Coolant must not follow two cables, 12 and 8.8 mm thick, into a motor's terminal box, yet their connectors are too large for any hole that fits the jackets. The wall has a pocket 35 x 24 mm with 5 mm corners, 5 mm deep, with a window 29 x 20 mm in the middle of its floor that lets the connectors through, and a metal plate closes the pocket flat from outside; from the pocket's centre the thicker cable runs through at -8 mm and the thinner at +9 mm, both at half height. Two of these seals go into each motor, 20,000 a year in all, and the entry should stay shut until the cables are fitted.

Since the connectors can't pass its openings, the seal is parted along the line through both cables, and its halves close round the jackets from above and below. Each half is symmetrical front to back, so one mould makes both. It is moulded in nitrile rubber, which stands oil and coolant.

Rubber has to press on every side. The half is 6 mm thick for a 5 mm pocket, so the plate squeezes it by 17% where the ledge round the window backs it, and the displaced rubber bulges into the window. It is 35.2 mm wide for 35. Each half is 12.2 mm high, so the pair is 0.4 mm too tall for the pocket and the parting line is pushed shut. The cable openings, 11.4 and 8.2 mm, are 0.6 mm smaller than the jackets.

A membrane 1 mm thick closes each opening at mid-depth. It is cut out when the cable is fitted.

The model, in build123d:

```python
"""Entry seal. One of two like halves; its membranes are cut out when the cables are fitted"""

from build123d import *

OPENINGS = [(-8, 14), (9, 9)]  # in the plate outside, place and width: for the thicker cable, for the thinner
CABLES = [(x, d) for (x, _), d in zip(OPENINGS, (12, 8.8))]  # place and size
ENTRY_POCKET = (35, 24, 5)
ENTRY_SEAL_T, ENTRY_SEAL_OVER, ENTRY_SEAL_GRIP, MEMBRANE_T = 6, 0.2, 0.6, 1
LOW = (Align.CENTER, Align.CENTER, Align.MIN)

width, height, r = ENTRY_POCKET
with BuildPart() as p:
    with BuildSketch():
        RectangleRounded(width + ENTRY_SEAL_OVER, height + ENTRY_SEAL_OVER, r)
    extrude(amount=ENTRY_SEAL_T / 2)
    for x, d in CABLES:
        with Locations((x, 0, MEMBRANE_T / 2)):
            Cylinder((d - ENTRY_SEAL_GRIP) / 2, ENTRY_SEAL_T, align=LOW, mode=Mode.SUBTRACT)
    mirror(about=Plane.XY)
    split(bisect_by=Plane.ZX.offset(-ENTRY_SEAL_OVER / 2))

result = p.part
```
